- Carries the steering gearbox of a small vehicle on its front axle, and the two posts that limit the steering.
- Datum: the gearbox's output axis; x to the side, y to the rear, in mm.
- Above: a gearbox with a flat face 88 across, a 60 pilot, 2.5 high, and four M6 threads on a 75 circle at 45°. Its screws come from below, with heads 10 across.
- Below: two steel blocks, each 16 wide in x and 40 long in y, with M6 threads at x ±76, y −5 and 19.
- Two steel posts, 16 across, are welded in at x ±42.3, y −27. They hang down beside the steering arm.
- Worst load: 55 N·m of steering torque, which puts 1.2 kN sideways on one post, 18 below the plate.
- Room: x ±110.
- Splashed from the road. 100 a year.

The post sets the thickness. Taken to the middle of the plate, 1.2 kN acts on a lever of about 21 mm, which is 25 N·m. Counting only the 33 mm of 6.35 mm plate beside the post's hole, that gives about 115 MPa, half of what S235 bears.

The part is flat. A laser cuts the outline and the large holes, and S235 lets the posts be welded in before coating. The 60.3 hole centres the gearbox on its pilot, so its screws only clamp. The post holes are 16.2, so the cut plate positions the posts and no welding jig is needed. The gearbox's face reaches 1.8 mm over the posts, so they end flush with the plate's top and are welded from below only. The weld is a 3 mm fillet, left off over the quarter that faces the gearbox screw, to clear its head. The rest carries the 22 N·m at the plate's underside with at most about 115 MPa.

The outline is 176 × 100. It covers both support blocks and tapers at the corners, where nothing is fixed. The narrowest webs are 4 mm between a gearbox screw's hole and the pilot hole, and 4.4 mm between a screw's hole and a post's. Below the plate, the screw's head is only 2.8 mm from the post, which leaves little room for a larger post.

The part in build123d (millimetres):

```python
"""Steering plate."""

from collections import defaultdict
from math import acos, atan2, cos, degrees, radians, sin, tan
from typing import NamedTuple
from build123d import *

HEAVY = 6.35
EDGE_BREAK = 0.3  # on cut edges that a hand meets
WHEELBASE = 650
AXLE_Y = WHEELBASE / 2
STEER_Y = -332
STEER_RANGE = 32
GEAR_PCD = 75
Z = Vector(0, 0, 1)
SIDES = (1, -1)
CLEAR = {3: 3.4, 4: 4.5, 5: 5.5, 6: 6.6, 8: 9, 10: 11}


def at(point, up=Z, x=None):
    return Location(Plane(Vector(point), x_dir=x, z_dir=up) if x else Plane(Vector(point), z_dir=up))


def circle_of(d, count, start=0):
    return [(d / 2 * cos(a := radians(start + 360 * k / count)), d / 2 * sin(a)) for k in range(count)]


def both_sides(half):
    """A symmetric outline from its half on the plus side of the first coordinate."""
    return half + [(-p[0], *p[1:]) for p in reversed(half) if p[0]]


def path(points):
    """The lines (a, b) and arcs (a, middle, b) of a closed outline. A third number rounds a corner, or chamfers it if negative."""
    turns = []
    for before, here, after in zip(points[-1:] + points[:-1], points, points[1:] + points[:1]):
        p, r = Vector(*here[:2]), here[2] if len(here) > 2 else 0
        u, v = (Vector(*before[:2]) - p).normalized(), (Vector(*after[:2]) - p).normalized()
        half = acos(max(-1, min(1, u.dot(v)))) / 2
        if r > 0:
            turns.append((p + u * (r / tan(half)), p + (u + v).normalized() * (r / sin(half) - r), p + v * (r / tan(half))))
        else:
            turns.append((p - u * r, p - v * r) if r else (p,))
    runs = []
    for turn, following in zip(turns, turns[1:] + turns[:1]):
        runs += [turn] * (len(turn) > 1) + [(turn[-1], following[0])] * ((turn[-1] - following[0]).length > 1e-6)
    return runs


def outline(points, plane=Plane.XY):
    edges = [Edge.make_line(*run) if len(run) == 2 else Edge.make_three_point_arc(*run) for run in path(list(points))]
    with BuildSketch(plane) as sketch:
        add(Face(Wire(edges)))
    return sketch.sketch


def drill(bores):
    add([Solid.revolve(outline(b.section(), Plane.XZ).face(), 360, Axis.Z).moved(at(b.at, b.along)) for b in bores], mode=Mode.SUBTRACT)


def xy(z, points):
    return [(p[0], p[1], z, *p[2:]) for p in points]


def holes(points, d, kind=""):
    return [(p, d, kind) for p in points]


class Panel(NamedTuple):
    """One flat of a bent piece, drawn to the mould lines. A fourth number rounds a corner."""
    corners: list
    holes: list = []
    windows: list = []
    slots: list = []  # (end, end, width)

    def edges(self):
        points = [Vector(*p[:3]) for p in self.corners]
        return list(zip(points, points[1:] + points[:1]))

    def normal(self):
        return sum((a.cross(b) for a, b in self.edges()), Vector()).normalized()


class Bend(NamedTuple):
    parent: int
    child: int
    start: Vector
    end: Vector
    out: Vector  # from the parent toward the bend
    on: Vector  # from the bend into the child
    angle: float  # in radians; positive toward the side where the metal lies
    setback: float


class Sheet:
    """Panels that share edges, bent with an inside radius of one thickness. The metal lies toward `side` of the first panel."""

    def __init__(self, t, side, *panels):
        self.t, self.panels, self.bends, self.trims = t, panels, [], defaultdict(list)
        normal, (a, b) = panels[0].normal(), max(panels[0].edges(), key=lambda e: round((e[1] - e[0]).length, 3))
        self.planes = [Plane(a, b - a, normal if normal.dot(side) > 0 else -normal)]
        for child in range(1, len(panels)):
            self.hinge(child)

    def hinge(self, child):
        for parent in range(child):
            for a, b in self.panels[parent].edges():
                way = (b - a).normalized()
                for c, d in self.panels[child].edges():
                    spans = [(0, (b - a).length), sorted(((c - a).dot(way), (d - a).dot(way)))]
                    low, high = max(s[0] for s in spans), min(s[1] for s in spans)
                    if max((p - a).cross(way).length for p in (c, d)) > 1e-3 or high - low < 1:
                        continue
                    up, out = self.planes[parent].z_dir, way.cross(self.panels[parent].normal())
                    on = self.panels[child].normal().cross((d - c).normalized())
                    angle = atan2(on.dot(up), on.dot(out))
                    setback = self.t * (2 if angle > 0 else 1) * tan(abs(angle) / 2)
                    start, end = a + way * low, a + way * high
                    self.bends.append(Bend(parent, child, start, end, out, on, angle, setback))
                    self.planes.append(Plane(start, on, up * cos(angle) - out * sin(angle)))
                    for k, inward, span in zip((parent, child), (-out, on), spans):
                        self.trims[k].append([start, end, end + inward * setback, start + inward * setback])
                        for p, beyond, rest in ((start, -way, low - span[0]), (end, way, span[1] - high)):
                            wide, deep = (self.t, setback + self.t) if rest > 4 * self.t else (rest + 4 * self.t, setback)  # a relief, or an open corner
                            self.trims[k].append([p, p + beyond * wide, p + beyond * wide + inward * deep, p + inward * deep])
                    return
        raise ValueError("a panel shares no edge with those before it")

    def local(self, k, points):
        return [(*tuple(self.planes[k].to_local_coords(Vector(*p[:3])))[:2], *p[3:]) for p in map(tuple, points)]

    def flat(self, k, skip=()):
        """Panel k between its bends, in its own plane."""
        panel = self.panels[k]
        with BuildSketch() as sketch:
            add(outline(self.local(k, panel.corners)))
            for cut in (*self.trims[k], *panel.windows):
                add(outline(self.local(k, cut)), mode=Mode.SUBTRACT)
            for p, q, width in panel.slots:
                a, b = (Vector(v) for v in self.local(k, (p, q)))
                with Locations((a + b) / 2):
                    SlotCenterToCenter((b - a).length, width, degrees(atan2(b.Y - a.Y, b.X - a.X)), mode=Mode.SUBTRACT)
            for p, d, _ in (h for h in panel.holes if h not in skip):
                with Locations(*self.local(k, [p])):
                    Circle(d / 2, mode=Mode.SUBTRACT)
        return sketch.faces().sort_by(SortBy.AREA)[-1]


def cut_edges(sheet, k, solid):
    """The edges of panel k's outline and windows, on both faces; not those of its round holes, nor those where a bend begins."""
    roots = [(b.start + way * b.setback, b.end - b.start) for b in sheet.bends for panel, way in ((b.parent, -b.out), (b.child, b.on)) if panel == k]
    up = sheet.planes[k].z_dir

    def at_bend(middle):
        return any(abs((middle - p).dot(up.cross(run).normalized())) < 0.01 and 0 < (middle - p).dot(run) < run.dot(run) for p, run in roots)

    return [e for e in solid.edges() if abs((e % 0.5).dot(up)) < 0.01 and not e.is_closed and not at_bend(e @ 0.5)]


def fold(sheet, broken=False):
    """Adds the panels and the bends between them to the part being built. A `broken` piece has its cut edges chamfered: it is too large to tumble, and is brushed as a blank."""
    t = sheet.t
    solids = [Solid.extrude(plane.from_local_coords(sheet.flat(k)), plane.z_dir * t) for k, plane in enumerate(sheet.planes)]
    if broken:
        solids = [solid.chamfer(EDGE_BREAK, None, cut_edges(sheet, k, solid)) for k, solid in enumerate(solids)]
    for bend in sheet.bends:
        up, root = sheet.planes[bend.parent].z_dir, bend.start - bend.out * bend.setback
        across = Face(Wire.make_polygon([root, root + bend.end - bend.start, root + bend.end - bend.start + up * t, root + up * t]))
        inward = up if bend.angle > 0 else -up
        solids.append(Solid.revolve(across, abs(degrees(bend.angle)), Axis(root + inward * (2 * t if bend.angle > 0 else t), bend.out.cross(inward))))
    add(solids)


def plate(t, points, holes=(), windows=(), slots=()):
    """A flat piece on z = 0, from outlines and holes in (x, y)."""
    return Sheet(t, Z, Panel(xy(0, points), [((*p, 0), d, kind) for p, d, kind in holes], [xy(0, w) for w in windows], [((*p, 0), (*q, 0), w) for p, q, w in slots]))


LEDGE_X = 76
LEDGE_SCREWS = [(0, 12), (0, -12)]
STEER_PLATE_SCREWS = [(s * LEDGE_X, v - AXLE_Y) for s in SIDES for _, v in LEDGE_SCREWS]
PITMAN_END = 12
GEAR_SCREWS = circle_of(GEAR_PCD, 4, 45)
POST_D = 16
POST_REACH = 46
POST_ANGLE = radians(STEER_RANGE + 2)
POST_OFFSET = PITMAN_END + POST_D / 2
STOP_POSTS = [(s * (POST_REACH * sin(POST_ANGLE) + POST_OFFSET * cos(POST_ANGLE)), POST_OFFSET * sin(POST_ANGLE) - POST_REACH * cos(POST_ANGLE)) for s in SIDES]


def steering_plate():
    return plate(HEAVY, both_sides([(55, -50, 8), (LEDGE_X + 12, -20, 8), (LEDGE_X + 12, 34, 8), (55, 50, 8)]),
                 holes([(x, y - STEER_Y) for x, y in STEER_PLATE_SCREWS], CLEAR[6]) + holes(GEAR_SCREWS, CLEAR[6], "drill") + holes([(0, 0)], 60.3) + holes(STOP_POSTS, POST_D + 0.2))


def on(body, frame, *points):
    return [(body, frame * Pos(p)) for p in points]


sheet = steering_plate()
countersinks = ()
broken = False

with BuildPart() as part:
    fold(sheet, broken)
    if countersinks:
        drill(countersinks)

result = part.part
```
